- An M10 bolt, tightened to 35 N m, passes right through a square aluminium beam, 100 mm across with 3 mm walls, and clamps a cradle post to it. This part must keep the beam from being squashed.
- Bolts sit in pairs, 25 mm above and below the beam's axis.
- On one side a washer of 20 mm outside diameter bears on the beam; on the other, the flat face of the post.
- It is fitted from outside through a hole drilled to suit, and must stay put while the bolt is out.
- Outdoors, with vibration. Yearly need: 16.

At 35 N m an M10 bolt pulls about 35 / (0.2 x 0.010) = 17.5 kN. Two 3 mm walls with nothing between them would fold inward under that, so a tube has to carry it from face to face.

I saw the bush from 6061 tube, 18 mm outside with an 11 mm bore. Its 159 mm² of section takes 110 MPa, less than half of what the alloy bears. The 18 mm also lies inside the 20 mm washer, so the washer presses on the whole ring.

Length is the beam's full 100 mm, so both ends finish flush and the clamp force goes through the bush instead of the walls. It is bonded into an 18.26 mm hole, which leaves 0.13 mm a side for glue and holds it when the bolt comes out.

CAD program (CadQuery, mm):

```python
"""Post bush."""

import cadquery as cq

TUBE = 100
BUSH = {8: (12, 12.2), 10: (18, 18.26)}  # by bolt (M8 at 12 N m, M10 at 35): the bush that keeps it from crushing a tube
CLEAR = {3: 3.4, 4: 4.5, 5: 5.5, 6: 6.6, 8: 9, 10: 11, 12: 13.5, 16: 17.5}


def make_spacer(d, bore, high):
    return cq.Workplane("XY").circle(d / 2).circle(bore / 2).extrude(high)


bolt = 10
length = TUBE

result = make_spacer(BUSH[bolt][0], CLEAR[bolt], length)
```
